The deck of a triangular motion base is in sectors. This one covers the left side, ten a year. Datum: the base's centre; u along the side, to the right as seen from outside the base, v toward the side.
- Two spines, 15 mm thick, run 60° either side of v. Each has one row of M5 threads, every 120 mm from 90 to 1,050 mm, shared with the next sector. Corner plates begin at 1,110 mm along the spines.
- The wall's screws lie at v 823 mm, u ±70, 210, 350, 490, 630 and 765 mm; the deck's edge is at 885 mm.
- Two cross webs, at u ±130 mm, have M5 threads at v 650, 735 and 785 mm. Two corner webs stand square to the spines, 1,060 mm along them, with M5 threads 90, 170 and 305 mm from the spine's middle.
- All three sectors have an M5 thread for an earth lug at (−60, 660); only the right side's is used.
- Rocker pivots at u ±534, v 377 mm: bearing caps with a 56 mm spigot and three M6 screws on 90 mm.
- Each rocker points from its pivot toward the wall, and angles count from there. Its fork rises through the deck 290 to 346 mm from the pivot and swings ±28°. A separate screwed cover reaches from 56 to 432 mm. Its nine M5 screws lie at 414 mm (0, ±15 and ±30°), 325 mm (±43°) and 150 mm (±28°).
- Rubber stops hang 170 mm from each pivot, at ±47°, on M10 screws.
- Service hatches: 110 mm square at (334, 419), 100 mm square at (−67, 223).

The seams are the awkward part. A 15 mm spine has room for one row of screws, yet two plates must be held on it. So the edge is cut in tongues, 16 mm to either side of the spine's middle. This plate takes every second screw and its neighbour the others, with a 1 mm gap between them. A laser cuts such an edge as easily as a straight one.

Over each rocker a wide opening, from 190 to about 400 mm from the pivot, gives hands and tools access to the fork. The cover closes it but for a slot 100 mm wide, in which the fork swings, and its screws find M5 threads in the rim.

The plate is 8 mm 6061-T6. That thickness gives the caps' M6 threads more than one diameter of hold without nuts below. The stops' holes are plain, 11 mm, as their threads are in the stops.

The two hatches have 8 mm corner radii. The larger keeps about 25 mm from the nearest stop's hole.

CAD program (build123d, mm):

```python
"""Left deck plate. x is the brief's u and y is -v; the underside lies on z = 0."""

import math
from build123d import *

CLEAR = {3: 3.4, 4: 4.5, 5: 5.5, 6: 6.6, 8: 9, 10: 11, 12: 13.5, 20: 22}  # ISO 273 medium
WALL_V = 823
DECK_T = 8
DECK_V = 885
DECK_SEAM = 1110
SEAM_GAP, SEAM_WAVE = 1, 16
WALL_TOP_SCREWS = [70 + 140 * i for i in range(5)] + [765] + [860 + 160 * i for i in range(4)]
WEDGE_HOLE = (1330, 797)
SPINE_SCREWS = [90 + 120 * i for i in range(9)] + [1200, 1380, 1560]
WEB_R = 1060
WEB_SCREWS = (90, 170, 305)
CROSS_U = 130
CROSS_SCREWS = (650, 735, 785)
HATCHES = [(334, 419, 110), (-67, 223, 100)]  # u, v, size: in the left deck plate only
DECK_EARTH = (-60, -660)
PIVOT_U = 534
PIVOT_V = 377
SWING = 28  # of a rocker, degrees each way
ROCKER_T = 50
CAP_SPIGOT = 56
CAP_PCD = 90
LID_SCREWS = [(414, a) for a in (-30, -15, 0, 15, 30)] + [(r, s * a) for r, a in ((325, 43), (150, 28)) for s in (1, -1)]
STOP_R = 170
STOP_D = 50
STOP_ANGLE = SWING + 2 + math.degrees(math.asin((ROCKER_T + STOP_D) / 2 / STOP_R))
Z = Vector(0, 0, 1)
HIGH = (Align.CENTER, Align.CENTER, Align.MAX)


def cos(angle):
    return math.cos(math.radians(angle))


def sin(angle):
    return math.sin(math.radians(angle))


def polar(radius, angle):
    return radius * cos(angle), radius * sin(angle)


def circle(diameter, count, start=0):
    return [polar(diameter / 2, start + 360 * i / count) for i in range(count)]


def to_corner(u, v):
    """(w, r) of a point on the half with positive u: r out along its spine, w from the spine's middle into this sector."""
    return v * cos(30) - u * sin(30), u * cos(30) + v * sin(30)


def to_side(w, r):
    """(u, v) of a point near a corner."""
    return r * cos(30) - w * sin(30), r * sin(30) + w * cos(30)


def both(points):
    return [(s * x, y) for x, y in points for s in (1, -1)]


def at(point, way=Z, across=None):
    """A place whose z points along way."""
    return Location(Plane(origin=Vector(point), x_dir=across, z_dir=way))


def level(points, z=0, way=Z):
    return [at((x, y, z), way) for x, y in points]


def drill(places, diameter, depth):
    with Locations(*places):
        Cylinder(diameter / 2, depth, align=HIGH, mode=Mode.SUBTRACT)


def outline(points, radius=0, inset=0):
    """A polygon's face with rounded corners (a point may carry its own radius), shrunk by inset."""
    corners = [Vector(p[0], p[1]) for p in points]
    sense = math.copysign(1, sum(a.cross(b).Z for a, b in zip(corners, corners[1:] + corners[:1])))
    arcs = []
    for i, corner in enumerate(corners):
        into, out = (corner - corners[i - 1]).normalized(), (corners[(i + 1) % len(corners)] - corner).normalized()
        turn = math.atan2(into.cross(out).Z, into.dot(out)) * sense
        tip = corner + Z.cross(into + out).normalized() * sense * inset / math.cos(turn / 2)
        r = points[i][2] if len(points[i]) > 2 else radius
        r = r and r - math.copysign(inset, turn)
        run = r * math.tan(abs(turn) / 2)
        arcs.append((tip - into * run, into, tip + out * run) if r > 0 else (tip, None, tip))
    edges = []
    for (start, into, end), following in zip(arcs, arcs[1:] + arcs[:1]):
        edges += [Edge.make_tangent_arc(start, into, end)] if into else []
        edges.append(Edge.make_line(end, following[0]))
    face = Face(Wire(edges))
    return face if face.normal_at().Z > 0 else -face


TOP_SCREWS = [*((u, WALL_V) for u in WALL_TOP_SCREWS), *((CROSS_U, v) for v in CROSS_SCREWS), *(to_side(w, WEB_R) for w in WEB_SCREWS), WEDGE_HOLE]
DECK_SCREWS = both([(u, -v) for u, v in TOP_SCREWS if to_corner(u, v)[1] < DECK_SEAM])
SEAM_SCREWS = [r for r in SPINE_SCREWS if r < DECK_SEAM]
PIVOTS = [Pos(s * PIVOT_U, -PIVOT_V) * Rot(0, 0, -90) for s in (1, -1)]  # on a side; x toward the wall
STOP_POSTS = [polar(STOP_R, s * STOP_ANGLE) for s in (1, -1)]


def within(places, points, z=0, way=Z):
    """Points of a pattern, in each of several places."""
    return [place * spot for place in places for spot in level(points, z, way)]


def seam_screws(s):
    """The deck plates interlock over each spine, and take its screws in turn."""
    return [(s * r * cos(30), -r * sin(30)) for r in SEAM_SCREWS[s < 0::2]]


def deck_outline():
    def seam(s):
        wave = [(SEAM_GAP / 2 - s * (-1) ** i * SEAM_WAVE, r + step) for i, r in enumerate(SEAM_SCREWS) for step in (-25, 25)]
        points = [*wave, (SEAM_GAP / 2, DECK_SEAM - SEAM_GAP / 2), ((DECK_V - (DECK_SEAM - SEAM_GAP / 2) * sin(30)) / cos(30), DECK_SEAM - SEAM_GAP / 2)]
        return [(s * u, -v) for u, v in (to_side(w, r) for w, r in points)]
    return outline([(0, -SEAM_GAP), *seam(1), *seam(-1)[::-1]])


def make_deck_plate():
    """One of three, its wall toward -y."""
    with BuildPart() as plate:
        with BuildSketch():
            add(deck_outline())
            with Locations(*PIVOTS):
                add(outline([(*polar(r, a), 25) for r, a in ((190, 0), (250, -36), (335, -43), (398, -27), (402, 0), (398, 27), (335, 43), (250, 36))]), mode=Mode.SUBTRACT)  # under the slot cover
                Circle(CAP_SPIGOT / 2, mode=Mode.SUBTRACT)
        extrude(amount=DECK_T)
        drill(level(DECK_SCREWS + seam_screws(1) + seam_screws(-1), DECK_T), CLEAR[5], DECK_T)
        drill(within(PIVOTS, [polar(*spot) for spot in LID_SCREWS], DECK_T) + level([DECK_EARTH], DECK_T), 5, DECK_T)
        drill(within(PIVOTS, circle(CAP_PCD, 3, 180), DECK_T), 6, DECK_T)
        drill(within(PIVOTS, STOP_POSTS, DECK_T), CLEAR[10], DECK_T)
    return plate.part


with BuildPart() as plate:
    add(make_deck_plate())
    for u, v, size in HATCHES:
        with BuildSketch():
            with Locations((u, -v)):
                RectangleRounded(size, size, 8)
        extrude(amount=DECK_T, mode=Mode.SUBTRACT)

result = plate.part
```
